The chamber of a CO2 incubator holds at least 140 L of humid air at 37 °C, is wiped with ethanol, and sterilises itself at 180 °C. Datum: centre of its mouth, on the front face (x right, z up).

- A door seal fits a mouth of 560 x 600 mm with 70 mm corners.
- It hangs on six M4 studs at x 0 and ±250, z ±336. Loaded, it weighs 55 kg, centred 230 mm behind them.
- A heated air jacket, 602 x 642 mm inside and 510 mm deep, surrounds it and needs about 20 mm of air all round.
- Each side takes a separate flat wall with shelf ledges, 434 mm high and 424 mm deep, welded in flush. Its centre is at z -12, 227 mm back.
- In the rear wall: sensor grommet, 32 mm, at (30, 245); M10 gas fittings at (150, 245) and (-90, 245); probe grommet, 12 mm, at (0, 135).

1,500 a year.

Dirt must find no corner, so I draw the shell from one sheet instead of folding it. At 1,500 a year the tools pay. Polished 304 bears the damp, ethanol and 180 °C. The sheet is 1 mm, drawn in three steps with two anneals.

Inside it measures 560 x 600 x 489 mm, nearly 162 L after its radii. The corners have 70 mm and the rear edge 30 mm, which a cloth can follow and the metal can flow round.

The shelf ledges stand inward, so a punch couldn't leave past them. Each side therefore gets a pierced opening of 434 x 424 mm for its ledged wall. It lies wholly in the flat part, so the seam stays in one plane.

The flange is 604 x 690 mm, wide only above and below, where the studs are. Each upper stud pulls 55 x 9.81 x 230 / 672 / 3 = 62 N. With 200 mm of flange per stud, the bend sees on average 62 x 35 / 33 mm³ = 66 MPa.

The part in build123d (millimetres):

```python
"""Chamber. The origin is the brief's datum, but here y is up and z points out of the mouth, at the user.

Among the constants, heights (such as ROOM_Z) count from the floor under the cabinet, and depths (such as MOUTH_Y) from the cabinet's front.
"""

from build123d import *

SHEET = 1
FRAME_T = 2
ROOM_W, ROOM_H, ROOM_DEEP, ROOM_R, ROOM_Z = 560, 600, 505, 70, 495
ROOM_NOSE, DIE_R, ROOM_FLANGE = 30, 5, (604, 690)
ROOM_BACK = FRAME_T + ROOM_DEEP
BREAK_T = 8
BREAK_LAYERS = 2
MOUTH_Y = FRAME_T + BREAK_LAYERS * BREAK_T
BEAD_Y = (100, 245, 390)
WALL_L, WALL_H, WALL_R, WALL_AT = 424, 434, 10, (BEAD_Y[1], 483)
SENSOR_AT = (30, 740)
NOZZLE_AT = (150, 740)
BREATHER_AT = (-90, 740)
PROBE_AT = (0, 630)
CUT = Mode.SUBTRACT


def drill(places, d, depth=10):
    with Locations(*places):
        Cylinder(d / 2, depth, mode=CUT)


def block(x, y, z, mode=Mode.ADD):
    with Locations((sum(x) / 2, sum(y) / 2, sum(z) / 2)):
        Box(*(abs(b - a) for a, b in (x, y, z)), mode=mode)


def drawn_face(length, width, corner, depth, nose, mouth, outer=False):
    """All that lies above the inner or the outer face of a drawn pan, whose flange has its top on z = 0."""
    t = SHEET * outer
    with BuildPart() as part:
        with BuildSketch(Plane.XY.offset(-t)):
            RectangleRounded(length + 2 * t, width + 2 * t, corner + t)
        extrude(amount=-depth)
        fillet(part.edges().group_by(Axis.Z)[0], nose + t)
        rim = part.edges().group_by(Axis.Z)[-1]
        block((-length / 2 - 150, length / 2 + 150), (-width / 2 - 200, width / 2 + 200), (-t, 30))
        fillet([edge for edge in part.edges() if any((edge.center() - other.center()).length < 0.01 for other in rim)], mouth + SHEET - t)
    return part.part


def drawn(form, outline):
    with BuildPart() as part:
        add(drawn_face(*form, outer=True))
        add(drawn_face(*form), mode=CUT)
        block((-999, 999), (-999, 999), (0, 40), CUT)
        extrude(outline, 600, both=True, mode=Mode.INTERSECT)
    return part.part


def outline(length, width, r, at=(0, 0)):
    with BuildSketch() as sketch:
        with Locations(at):
            RectangleRounded(length, width, r)
    return sketch.sketch


STUD_AT = [(x, ROOM_Z + dz) for x in (-250, 0, 250) for dz in (-336, 336)]
ROOM_DRAW = ROOM_BACK - MOUTH_Y
ROOM_FORM = (ROOM_W, ROOM_H, ROOM_R, ROOM_DRAW, ROOM_NOSE, DIE_R)
ROOM_HOLES, STUD_HOLE = [(SENSOR_AT, 32), (NOZZLE_AT, 10.2), (BREATHER_AT, 10.2), (PROBE_AT, 12)], 5
WINDOW_AT = (WALL_AT[1] - ROOM_Z, MOUTH_Y - WALL_AT[0])

with BuildPart() as part:
    add(drawn(ROOM_FORM, outline(*ROOM_FLANGE, 20)))
    drill([Pos(x, z - ROOM_Z) for x, z in STUD_AT], STUD_HOLE)
    for (x, z), d in ROOM_HOLES:
        drill([Pos(x, z - ROOM_Z, -ROOM_DRAW)], d)
    extrude(Plane.YZ * outline(WALL_H, WALL_L, WALL_R, WINDOW_AT), ROOM_W, both=True, mode=CUT)

result = part.part
```
